- Drives a ceiling carriage of about 870 kg along a fixed steel rack, at 250 mm/s. The carriage carries an X-ray stand over a patient, so the drive must not let go.
- Rack: module 2.5, 20° teeth, 25 wide. Its pitch line lies 55 from the motor's axis, and its middle 13.5 from the shaft's shoulder.
- Shaft: 20 diameter, seat 26.5 long, parallel key 6 wide that stands 2.4 above the shaft over 24 of length. An M6 screw with a 28 washer closes the end.
- Tooth force: 900 N rated, 2,400 N peak, in both directions.
- Light grease, indoor air. 200 a year.

The axis distance of 55 and module 2.5 give 44 teeth and a 115 tip diameter. At the peak the teeth are lightly loaded: 2,400 / (25 x 2.5 x 0.40) = 96 MPa at the root.

The key is the harder spot. The peak torque of 132 Nm puts 13.2 kN on a flank of 24 x 2.4, which is about 230 MPa and reverses with every stop. That is why I choose 42CrMo4 and not a plain mild steel.

The face is 27. It covers the 25 rack with 1 to spare at each side, and stands 0.5 past the shaft seat, so the end washer clamps the pinion and not the shaft. The blank is a plain disc, turned, hobbed and broached. The keyway is 6 P9 wide, which is 5.958 to 5.988, and is drawn at the middle, 5.973, so that the key sits tight; the broach has to hold that size. A sliding keyway of 6.04 would leave the key 0.04 or more of play, and every reversal would hammer it wider. With the tight key, the pinion is drawn onto the shaft by a long M6 screw, not hammered on. Blackening protects it without building up on the teeth.

CAD program (CadQuery, mm):

```python
"""Drive pinion."""

import math
import cadquery as cq

BACKLASH = 0.06  # of the module, off each wheel
MODULE, TEETH, FACE = 2.5, 44, 27
SHAFT = 20
KEY = 6
KEY_FIT = -0.027  # the middle of P9 for a 6 wide key, since the torque reverses

pitch_r = MODULE * TEETH / 2
tip_d = MODULE * (TEETH + 2)
key_top = SHAFT / 2 + 0.4 * KEY


def toothed():
    """Involute gaps of 20 degrees, 2.25 modules deep; a tooth points along +x."""
    root, over = pitch_r - 1.25 * MODULE, tip_d / 2 + 0.2
    base = pitch_r * math.cos(math.radians(20))
    middle = (root + over) / 2

    def involute(r):
        return math.sqrt((r / base) ** 2 - 1) - math.acos(base / r)

    def point(r, side, k):
        half = (math.pi / 2 + BACKLASH) / TEETH - involute(pitch_r) + involute(r)
        angle = 2 * math.pi * (k + 0.5) / TEETH + side * half
        return r * math.cos(angle), r * math.sin(angle)

    profile = cq.Workplane("XY").moveTo(*point(over, -1, 0))
    for k in range(TEETH):
        if k:
            profile = profile.lineTo(*point(over, -1, k))
        profile = (
            profile.threePointArc(point(middle, -1, k), point(root, -1, k))
            .lineTo(*point(root, 1, k))
            .threePointArc(point(middle, 1, k), point(over, 1, k))
        )
    return profile.close().extrude(FACE)


def keyway():
    """DIN 6885 with the tight hub fit, toward +x."""
    return cq.Workplane("XY").box(key_top + 0.2, KEY + KEY_FIT, FACE, centered=(False, True, False))


pinion = (
    cq.Workplane("XY")
    .circle(tip_d / 2)
    .circle(SHAFT / 2)
    .extrude(FACE)
    .edges("%CIRCLE")
    .chamfer(0.5)
    .intersect(toothed())
    .cut(keyway())
)

result = pinion
```
